A robot's wrist fork has a belt drive on one flank and cables on the other. One cover shape should fit both. The wrist gets knocked against fixtures and splashed with coolant.

From the tilt axis (x forward, y up), heights above the flank:
- Flank: rounded to 54 mm radius about the axis, edges at y = ±54 back to x = −196, then narrowing by 11° a side to x = −231. Its sealing rim is 11 mm wide.
- Gasket: 0.8 mm when pressed.
- M4 threads: (−222, ±42), (−98, ±49), (−8, ±49), (49, 0).
- Pulleys at x = 0 and −175, up to 35 mm across; their screws rise 14.7 mm.
- Screw heads, 7 mm across, on a 75 mm circle about the axis rise 2 mm.
- Keep it slim: the wrist works inside machines.

800 a year.

Knocks rule out thin sheet, and 800 a year pays for a pattern, so the cover is sand-cast in A356, crown down under a flat core.

It stands 19 mm high with a 3.5 mm crown. With the gasket that leaves 16.3 mm inside, 1.6 mm over the pulley screws. Behind x = −184 the crown falls at 11°. A 15 mm rounding of the crown's edge keeps the wrist from catching, but it doesn't reach the rear end. There the slope and the end wall would meet in a sharp edge about 10 mm above the joint, which could catch as the wrist draws back, so the pattern rounds that edge to 5 mm.

The seven screws sit in the rim on seats 5 mm thick. Notches 8 mm wide, open to the outside, give the heads and the key room. They would leave about 1 mm of wall to the hollow, or less, so a boss behind each thickens it. At the joint each boss narrows to 11 mm, which clears the screw heads on the 75 mm circle.

After casting, only the joint face, notches and holes are machined.

The part in CadQuery (millimetres):

```python
"""Side cover; z = 0 is its joint face, 0.8 mm above the flank."""

import math
import cadquery as cq

DRAFT = 1  # of cast walls, degrees
CLEARANCE = {3: 3.4, 4: 4.5, 5: 5.5, 6: 6.6, 8: 9, 10: 11}


def grid(us, vs):
    return [(u, v) for u in us for v in vs]


def both(size):
    return -size, size


FOREARM_LENGTH = 780
FORK_X = 506
FORK_REAR = FORK_X - FOREARM_LENGTH
FORK_R = 54
FORK_TAPER = -196
FORK_TAPER_ANGLE = 11
FORK_SHOULDER = -231
COVER_HIGH, COVER_EDGE, COVER_HOLLOW_EDGE, COVER_WALL, COVER_RIM, COVER_SLOPE = 19, 15, 7, 3.5, 10, (-184, 11)  # the crown falls from there at that angle
COVER_END_EDGE = 5  # rounds the slope's edge at the rear end, which would catch as the wrist draws back
COVER_INSET, COVER_SCREW_R, COVER_SEAT, COVER_NOTCH = 0.5, 49, 5, 8
COVER_BOSS_FOOT = 11  # a boss carries the wall round each notch, and narrows to this at the joint to clear the screw heads on the 75 mm circle
COVER_SCREWS = grid([-222], both(42)) + grid((-98, -8), both(COVER_SCREW_R)) + [(COVER_SCREW_R, 0)]
COVER_NOTCHES = [((x, y), (x, y + math.copysign(COVER_RIM + 2, y)) if y else (x + COVER_RIM + 2, y)) for x, y in COVER_SCREWS]  # from each screw out over the edge


def lozenge(inset, rear):
    """The flank's outline, drawn in by inset for the cover and its hollow: round about the tilt axis, tapered at the rear."""
    r, angle = FORK_R - inset, math.radians(FORK_TAPER_ANGLE)
    rear_y = r - (FORK_TAPER - rear) * math.tan(angle)
    t = 100 * math.tan(angle / 2)  # from the corner to the ends of its 100 mm round
    x1, y1 = FORK_TAPER - t * math.cos(angle), r - t * math.sin(angle)
    x2 = FORK_TAPER + t
    return (
        cq.Workplane("XY")
        .moveTo(rear, -rear_y)
        .lineTo(x1, -y1)
        .tangentArcPoint((x2, -r), relative=False)
        .lineTo(0, -r)
        .threePointArc((r, 0), (0, r))
        .lineTo(x2, r)
        .tangentArcPoint((x1, y1), relative=False)
        .lineTo(rear, rear_y)
        .close()
    )


def cover_end(inset):
    """What rounds a side cover off at its rear."""
    sketch = cq.Sketch().rect(FOREARM_LENGTH, 2 * FORK_R + 4 - 2 * inset).vertices().fillet(22 - inset)
    return cq.Workplane("XY", origin=(FORK_SHOULDER + 1 + inset + FOREARM_LENGTH / 2, 0, 0)).placeSketch(sketch)


def cover_crown(inset, wall, edge, end_edge=0):
    """The outside of a side cover, or with inset and wall its hollow; end_edge rounds the slope's edge at the rear end."""
    (knee, angle), top = COVER_SLOPE, COVER_HIGH - wall
    slope = [(x, top + (x - knee) * math.tan(math.radians(angle))) for x in (FORK_REAR, FORK_R + 5)] + [(FORK_R + 5, -COVER_HIGH), (FORK_REAR, -COVER_HIGH)]
    crown = cover_end(inset).extrude(4 * COVER_HIGH, taper=3 * DRAFT)  # so high that the slope cuts all its top
    crown = crown.intersect(cq.Workplane("XZ").polyline(slope).close().extrude(2 * FORK_R, both=True))
    if end_edge:  # all edges of the slope but the front one
        crown = crown.faces(">Z").edges("not >X").fillet(end_edge)
    flank = lozenge(inset, FORK_REAR).extrude(top, taper=2 * DRAFT).faces(">Z").edges().fillet(edge)
    return crown.intersect(flank)


def cover_hollow():
    """The room under a side cover, with a boss behind each screw's notch."""
    r = COVER_NOTCH / 2 + COVER_WALL
    top = r + (COVER_HIGH - COVER_SEAT) * math.tan(math.radians(2 * DRAFT))
    boss = (
        cq.Workplane("XZ")
        .polyline([(0, 0), (COVER_BOSS_FOOT / 2, 0), (r, COVER_SEAT), (top, COVER_HIGH), (0, COVER_HIGH)])
        .close()
        .revolve(360, (0, 0, 0), (0, 1, 0))
    )
    hollow = cover_crown(COVER_RIM, COVER_WALL, COVER_HOLLOW_EDGE)
    for x, y in COVER_SCREWS:
        hollow = hollow.cut(boss.translate((x, y, 0)))
    return hollow


def cover_body():
    """A side cover as the pattern shapes it."""
    return cover_crown(COVER_INSET, 0, COVER_EDGE, COVER_END_EDGE).cut(cover_hollow())


cover = cover_body()
for (x, y), (mouth_x, mouth_y) in COVER_NOTCHES:
    notch = (
        cq.Workplane("XY", origin=((x + mouth_x) / 2, (y + mouth_y) / 2, COVER_SEAT))
        .slot2D(COVER_RIM + 2 + COVER_NOTCH, COVER_NOTCH, 90 if y else 0)
        .extrude(COVER_HIGH)
    )
    cover = cover.cut(notch)
cover = cover.cut(cq.Workplane("XY").pushPoints(COVER_SCREWS).circle(CLEARANCE[4] / 2).extrude(COVER_SEAT))

result = cover
```
